We need 100,000 covers a year for a 125 g toy quadcopter; each closes the four-armed base, clamps the drives and survives 1 m falls. With heights from the seam and distances along an arm, in mm, the base offers 3.65 sockets with floors at heights 6.5 and 3, at 33 and 76, for 1.7 screws that reach 3.8 further, and its pods are 17.8 in radius about 107.8. Each drive's deck has its top at 0 about a rotor axis at 106, with 1.4 pins on radius 14 at ±100 degrees and a 1.7 screw at -11; a 7 mm motor at 94 ends at height 13.5, a 5 mm bearing column rises to 17.9, board wiring reaches 13.5 within 22 of the centre, a light strip over a lens in each arm's underside has its back at height -4.8 and needs backing against a thumb at the lens's outer end, at 66, and a rotor shield plugs in with 2.4 x 6 pegs at (8.6, ±11.6) from the rotor axis and a 1.4 screw at 17.8.

The cover closes the base into a stiff box and presses the drives down, so it is a single ABS moulding with 0.95 mm walls, fed at the middle of the crown. The farthest pod edge is 126 mm from there, which argues against a thinner wall.

The crown rises to 18 mm over the wiring. Pod tops stay at 8 mm, and a half-round hood of 17 mm covers each motor. Two ribs in the hood end 0.3 mm above the motor's tail and keep it from climbing out of mesh. The hood opens toward the rotor, and a narrowing slot clears the bearing column.

Bosses enter the base's sockets and take the screws from below, so their heads do not show on top. Sleeves over the two deck pins end at the seam and clamp the deck.

Deep holes in the pod's top take the shield's pegs, with a raised seat for its screw. Three gills pierce each flank of every arm. A rib in each arm reaches 4.6 mm below the seam and ends 0.2 mm above the light strip, which it backs against a thumb.

The model, in CadQuery:

```python
"""Upper shell."""

import math
import cadquery as cq

DRAFT = 0.7
SLOPE = math.tan(math.radians(DRAFT))
WALL = 0.95
LEAD = 0.3  # the chamfer that leads a pin, peg or boss into its hole
ARMS = {"front left": 45, "front right": -45, "rear right": -135, "rear left": 135}
ROTOR_X = 106
RIM = [(22.6, 22.6), (34, 16), (50, 13.2), (66, 10.4), (84, 8.3)]
CROWN = (18, 8.5, 40, 2, 3.3)
LEAN = 0.03  # the draft of the flanks at the seam
NECK = [(79, 9.2, 11), (83, 9.1, 10.9), (87, 9.2, 10.5), (91, 9.9, 9.3), (96, 11.5, 6)]  # x, half width, height
NECK_FULL = 3.1
GILL_PITCH, GILL_W, GILL_L, GILL_STAGGER = 2.6, 1.1, 6, 0.4
GILLS = (49, 9.2, 4.5)  # x and inner end of the middle one, and the height at which they end
POD_X, POD_R = 107.8, 17.8
POD = (8, 4, 2)  # height, edge radius, lean of the side
HOOD_X, HOOD_R, HOOD_TOP, HOOD_MOUTH, HOOD_BLEND = 93, 6.4, 17, 94.6, 1.5
SLOT_R = 3.6  # round the bearing column
PILOT = 1.35
BOSS_D = 3.4
SMALL_L = 5
SMALL_PILOT = 1.1
SMALL_BOSS_D = 3
ARM_SCREWS = [(33, 6.5), (76, 3)]  # x, and the height at which the bosses meet
PILOT_DEPTH = 6
RIB_T = 0.95
MOTOR_D = 7
MOTOR_L = 20
MOTOR_Z = -6.5
MOTOR_FLOAT = 0.3  # between the motor's tail and the ribs in its hood
DECK_R = 14
POD_SCREW_ANGLE = -11
DECK_PIN_ANGLE = 100
PIN_HOLE = 1.65
POST_X = 8.6
POST_Y = 11.6
EYE_X = 17.8
EYE_FOOT = 8.3
EYE_SEAT = 9.6
PEG_HOLE = 2.55
PEG_L = 6
LENS_X = 55
LENS_L = 22
LENS_SEAT = -6.5
LENS_T = 0.9
STRIP_T = 0.8


def polar(r, angle, x=0):
    return x + r * math.cos(math.radians(angle)), r * math.sin(math.radians(angle))


POD_SCREW = [polar(DECK_R, POD_SCREW_ANGLE, ROTOR_X)]
DECK_PINS = [polar(DECK_R, way * DECK_PIN_ANGLE, ROTOR_X) for way in (1, -1)]
PEGS = [(ROTOR_X + POST_X, way * POST_Y) for way in (1, -1)]
EYE = [(ROTOR_X + EYE_X, 0)]


def spread(solid, spots):
    """Copies of a solid at the given spots."""
    return cq.Compound.makeCompound([solid.moved(cq.Location(cq.Vector(x, y, 0))) for x, y in spots])


def cone(r1, r2, start, end, spots):
    """Upright cones, of radius r1 at height start and r2 at height end."""
    solid = cq.Solid.makeCone(r1, r2, abs(end - start), cq.Vector(0, 0, start), cq.Vector(0, 0, end - start))
    return spread(solid, spots)


def post(d, root, tip, spots):
    """A drafted boss, or the hole that a drafted core pin leaves: d across at height tip, wider toward root."""
    return cone(d / 2 + abs(tip - root) * SLOPE, d / 2, root, tip, spots)


def block(length, width, root, tip, corner=0):
    """A drafted rib or pocket: length by width at height tip, larger toward root."""
    outlines = []
    for z, more in ((root, abs(tip - root) * SLOPE), (tip, 0)):
        plane = cq.Workplane("XY", origin=(0, 0, z))
        if corner:
            outline = plane.rect(length - 2 * corner, width - 2 * corner).offset2D(corner + more)
        else:
            outline = plane.rect(length + 2 * more, width + 2 * more)
        outlines.append(outline.val())
    return cq.Solid.makeLoft(outlines, True)


RIM_LINE = cq.Edge.makeSpline([cq.Vector(*p) for p in RIM], tangents=[cq.Vector(1, -1), cq.Vector(1, -0.12)])
QUARTER = [math.sin(math.radians(7.5 * k)) for k in range(13)]


def flank(wall):
    """An eighth of the body: sections fan out from the arm's ridge to the rim, from the waist to the neck."""
    top, low, halfway, fall, full = CROWN
    reach, sections = RIM[-1][0], []
    for k in range(13):
        ridge = cq.Vector(reach * k / 12, 0)
        rim = RIM_LINE.positionAt(k / 12) + RIM_LINE.tangentAt(k / 12).cross(cq.Vector(0, 0, 1)) * wall
        rim = cq.Vector(reach, rim.y) if k == 12 else rim
        points = []
        for t in QUARTER:
            p = ridge + (rim - ridge) * t
            height = low + (top - low) / (1 + (p.Length / halfway) ** fall) - wall
            rise = math.sqrt(1 - abs(p.x * p.y / (rim.x * rim.y)) ** full) if t < 1 else 0
            points.append(p - (rim - ridge).normalized() * (LEAN * height * rise * t) + cq.Vector(0, 0, height * rise))
        spline = cq.Edge.makeSpline(points, parameters=list(range(13)))
        base = cq.Edge.makeLine(points[-1], ridge)
        mast = cq.Edge.makeLine(ridge, points[0])
        sections.append(cq.Wire.assembleEdges([spline, base, mast]))
    return max(cq.Solid.makeLoft(sections).Faces(), key=lambda f: f.Area())  # the curved face is the largest


def hull(wall):
    """One arm's quarter of the back, as a solid."""
    flanks = [flank(wall)]
    flanks.append(flanks[0].mirror("XZ"))

    def foot(edge):
        return min(edge.startPoint(), edge.endPoint(), key=lambda p: p.z)

    centre = cq.Vector(0, 0, 0)
    arch = [max(face.Edges(), key=lambda e: e.Center().x) for face in flanks]
    waists = [min(face.Edges(), key=lambda e: e.Center().x) for face in flanks]
    rims = [min(face.Edges(), key=lambda e: e.positionAt(0.5).z) for face in flanks]
    chord = cq.Edge.makeLine(foot(arch[0]), foot(arch[1]))
    spokes = [cq.Edge.makeLine(centre, foot(edge)) for edge in waists]
    mast = cq.Edge.makeLine(centre, max(waists[0].startPoint(), waists[0].endPoint(), key=lambda p: p.z))
    flat = [[*arch, chord], [*rims, chord, *spokes], *[[waist, spoke, mast] for waist, spoke in zip(waists, spokes)]]
    faces = [cq.Face.makeFromWires(cq.Wire.assembleEdges(edges)) for edges in flat]
    return cq.Solid.makeSolid(cq.Shell.makeShell([*flanks, *faces]))


def neck(wall):
    """From the collar into the pod."""
    sections = []
    for k, (x, half, height) in enumerate(NECK):
        x, half, height = x + wall * (k == 0), half - wall, height - wall
        across = [-t for t in QUARTER[:0:-2]] + QUARTER[::2]
        rises = [height * math.sqrt(1 - abs(t) ** NECK_FULL) for t in across]
        points = [cq.Vector(x, (half - LEAN * rise) * t, rise) for t, rise in zip(across, rises)]
        spline = cq.Edge.makeSpline(points, parameters=list(range(13)))
        sections.append(cq.Wire.assembleEdges([spline, cq.Edge.makeLine(points[-1], points[0])]))
    return cq.Solid.makeLoft(sections)


def cup(x, radius, height, edge, lean, wall):
    """A round body with a leaning side and a rounded edge."""
    slope, top = math.tan(math.radians(lean)), height - wall
    return (
        cq.Workplane("XZ", origin=(x, 0, 0))
        .polyline([(0, 0), (radius - wall, 0), (radius - wall - top * slope, top), (0, top)])
        .close()
        .revolve(360, (0, 0), (0, 1))
        .edges(">Z")
        .fillet(max(edge - wall, 0.3))
    )


MOUTH = cq.Plane(origin=(HOOD_MOUTH, 0, HOOD_TOP), xDir=(0, 1, 0), normal=(1, 0, 0.05))  # the open face of the motor's hood


def skin(wall=0):
    """One arm with its pod, above the seam, as one solid; or what lies wall inside it."""
    arm = (
        cup(HOOD_X, HOOD_R, HOOD_TOP, 1, 1, wall)
        .cut(cq.Workplane(MOUTH).rect(60, 60).extrude(30))
        .union(cup(POD_X, POD_R, *POD, wall))
        .union(neck(wall))
    )
    if not wall:  # the hood grows out of the neck
        corner = cq.Vertex.makeVertex(HOOD_X - HOOD_R, 0, NECK[2][2])
        blend = min(arm.edges().vals(), key=lambda e: e.distance(corner))
        arm = arm.newObject([blend]).fillet(HOOD_BLEND)
    return arm.union(hull(wall))


def gills():
    """Three slots in each flank of an arm, staggered as the arm narrows."""
    x, y, end = GILLS
    spots = [(x + k * GILL_PITCH, way * (y + GILL_L / 2 - k * GILL_STAGGER)) for k in (-1, 0, 1) for way in (1, -1)]
    return spread(block(GILL_W, GILL_L, HOOD_TOP, end, 0.5), spots)


def column_slot():
    """The opening in the pod's top, from the hood round the bearing column."""
    half = HOOD_R - WALL - 0.7
    return (
        cq.Workplane("XY", origin=(0, 0, POD[0] - 2))
        .moveTo(ROTOR_X, SLOT_R)
        .lineTo(HOOD_MOUTH, half)
        .lineTo(HOOD_MOUTH, -half)
        .lineTo(ROTOR_X, -SLOT_R)
        .threePointArc((ROTOR_X + SLOT_R, 0), (ROTOR_X, SLOT_R))
        .close()
        .extrude(4)
    )


top = POD[0]
bosses = cq.Workplane("XY")
for x, meet in ARM_SCREWS:
    bosses = (
        bosses.union(post(BOSS_D, HOOD_TOP, meet + LEAD, [(x, 0)]))
        .union(cone(BOSS_D / 2, BOSS_D / 2 - LEAD, meet + LEAD, meet, [(x, 0)]))
        .cut(post(PILOT - 0.1, meet, meet + PILOT_DEPTH, [(x, 0)]))
    )
bosses = (
    bosses.union(post(BOSS_D, top, 0, POD_SCREW))
    # these hold the carrier down
    .union(post(PIN_HOLE + 2 * RIB_T + 0.1, top, 0, DECK_PINS))
    .cut(post(PIN_HOLE - 0.05, 0, top - WALL - 0.3, DECK_PINS))
    .cut(cone((PIN_HOLE + 0.1) / 2 + LEAD, (PIN_HOLE + 0.1) / 2 - LEAD, 0, 2 * LEAD, DECK_PINS))
    .union(post(PEG_HOLE + 2 * RIB_T + 0.1, top, top - PEG_L, PEGS))
    .union(post(SMALL_BOSS_D, top, EYE_SEAT - SMALL_L - 1, EYE))
    # these keep the motor in mesh
    .union(
        spread(
            block(RIB_T, 3.4, HOOD_TOP, MOTOR_Z + MOTOR_L + MOTOR_FLOAT),
            [(HOOD_X, way * (MOTOR_D + 1.4) / 2) for way in (1, -1)],
        )
    )
    # this backs the outer end of strip and lens against a thumb
    .union(spread(block(1.1, 5, HOOD_TOP, LENS_SEAT + LENS_T + STRIP_T + 0.2), [(LENS_X + LENS_L / 2, 0)]))
)
below = cq.Workplane("XY", origin=(0, 0, -50)).box(400, 400, 100)

arm = (
    skin()
    .union(post(SMALL_BOSS_D, top - 4, EYE_FOOT, EYE))  # the seat of the guard's eye
    .cut(skin(WALL).cut(bosses))
    .union(bosses.intersect(below))
    .cut(gills())
    .cut(column_slot())
    # the holes in a pod's top for the guard's pegs and screw
    .cut(post(PEG_HOLE, EYE_SEAT, top - PEG_L, PEGS))
    .cut(post(SMALL_PILOT - 0.08, EYE_SEAT, EYE_SEAT - SMALL_L - 1, EYE))
    .cut(post(PILOT - 0.15, -1, top + 1, POD_SCREW))
)

shell = cq.Workplane("XY")
for angle in ARMS.values():
    shell = shell.union(arm.rotate((0, 0, 0), (0, 0, 1), angle))

result = shell
```
